We need the underside of a controller housing that a child clips onto a robot's deck and lifts off again. Datum: the deck's top, at the housing's middle; y points to the rear.

The deck is 3 mm thick with holes every 12.5 mm, one at the datum and columns at x 0 and ±12.5. Each narrows to 3.4 mm, and their pitch scatters a little.

The circuit board's underside is at z 5, with leads 1.6 mm below it. It has 2.4 mm holes at (±20.6, −0.7) and (±11.2, 28.4), under posts of the cover that take 2.2 × 8 tapping screws. The board is 1.6 mm thick. Buttons at (±9.3, −15) are pressed with 1.6 N.

The cover's skirt comes down to z 2.2, 50.0 × 65.5 mm inside. Inside, its front steps back to y −28.75 from x 8 to the +x side, behind a 1.5 mm wall. There a 9.2 mm slot at x 16.2 is open from the skirt up to a socket at z 6.6, and must be closed below it. 20,000 a year.

The base is a shallow tray, 49.6 × 65.1 mm at its rim, which leaves 0.2 mm inside the skirt. I mould it in polycarbonate with 1.4 mm walls, tough enough for pegs that are pulled out often.

Four pegs, 2.9 mm long, stand at x ±12.5, y −25 and 12.5. Each is oval: 3.46 mm wide across the diagonal to its opposite peg, and 3.0 mm along it. They grip the deck's holes and still absorb the scatter of the pitch.

Four 6.8 mm bosses carry the board. Each is counterbored 3.2 mm deep, so the screw heads stay clear of the deck. A 3 mm post at (0, −15) backs the board between the buttons.

The floor lies 3.6 mm below the board, 2 mm clear of the leads. At the front a tongue 8.3 mm wide rises to z 6.4 and fills the cover's slot to 0.2 mm below the socket.

The part in CadQuery (millimetres):

```python
"""Base."""

import cadquery as cq

pitch = 12.5
thick = 3  # of the deck
hole_d = 3.4
lead_in = 0.3
peg_tight = 0.06
oval_grip, oval_free = hole_d + peg_tight, hole_d - 0.4
draft_angle = 0.6
cove = 0.6  # in the corners between walls and floors
shank_clear = 2.4
head_bore = 4.6
cover_w, cover_l, cover_wall, cover_corner = 53, 68.5, 1.5, 1.8
usb_x, usb_recess, usb_recess_depth = 16.2, (9.5, 22.8), 4
usb_w = 7.7
usb_wall_y = usb_recess_depth - cover_l / 2
board_z, board_thick = 5, 1.6
board_top = board_z + board_thick
board_inset, base_wall = cover_wall + 0.3, 1.4
board_screws = [(-20.6, -0.7), (20.6, -0.7), (-11.2, 28.4), (11.2, 28.4)]
sill_w, sill_z = usb_w + 0.6, (3, board_top - 0.2)  # a tongue of the base closes the wall under the socket
screw_seat_z = 3.2
base_pegs = [(x, y) for x in (-pitch, pitch) for y in (-2 * pitch, pitch)]
buttons = [(9.3, -15), (-9.3, -15)]


def slab(x0, x1, y0, y1, z0, z1, r=0, taper=draft_angle):
    """A drafted block, or pocket, with its full size at z0."""
    outline = cq.Sketch().rect(x1 - x0, y1 - y0)
    if r:
        outline = outline.vertices().fillet(r).reset()
    return (
        cq.Workplane("XY", origin=((x0 + x1) / 2, (y0 + y1) / 2, z0))
        .placeSketch(outline)
        .extrude(z1 - z0, taper=taper)
    )


def boss(places, d, z0, z1, taper=draft_angle):
    """Drafted round bosses, or cored holes, of diameter d at z0."""
    return (
        cq.Workplane("XY", origin=(0, 0, z0))
        .pushPoints(places)
        .circle(d / 2)
        .extrude(z1 - z0, taper=taper)
    )


def oval_peg(start, way, length, free):
    """A peg that grips across its width, and can shift in its hole in the free direction."""
    return (
        cq.Workplane(cq.Plane(origin=start, xDir=free, normal=way))
        .ellipse(oval_grip / 2, oval_free / 2, rotation_angle=90)
        .extrude(length)
        .faces("<Z")
        .edges()
        .chamfer(lead_in)
    )


def controller_block(inset, z1):
    """A drafted block from board_z down to z1, inset from the cover's outline; its front steps back behind the USB plug's recess as far as the +x side."""
    x, y = cover_w / 2 - inset, cover_l / 2 - inset
    block = slab(-x, x, -y, y, board_z, z1, max(cover_corner - inset, cove + 0.2))
    # the recess widens on the way down, so that the block's sides lean in there too
    recess = slab(usb_recess[0] - inset, cover_w, -cover_l, usb_recess_depth - y, board_z, z1, 1, -draft_angle)
    return block.cut(recess)


cavity = controller_block(board_inset - 0.1 + base_wall, base_wall).faces("<Z").edges().fillet(cove)
part = controller_block(board_inset - 0.1, 0).cut(cavity)

for z, back in zip(sill_z, (board_inset + 0.3, board_inset - 0.3)):
    part = part.union(
        slab(usb_x - sill_w / 2, usb_x + sill_w / 2, usb_wall_y + 0.1, usb_wall_y + back, board_z, z)
    )

part = (
    part.union(boss(board_screws, 6.8, base_wall, board_z))
    .cut(boss(board_screws, head_bore, 0, screw_seat_z))
    .cut(boss(board_screws, shank_clear, 0, board_z, taper=0))
    .union(boss([(0, buttons[0][1])], 3, base_wall, board_z))
)

for at, opposite in zip(base_pegs, base_pegs[::-1]):
    free = (at[0] - opposite[0], at[1] - opposite[1], 0)
    part = part.union(oval_peg((*at, 0), (0, 0, -1), thick - 0.1, free))

result = part
```
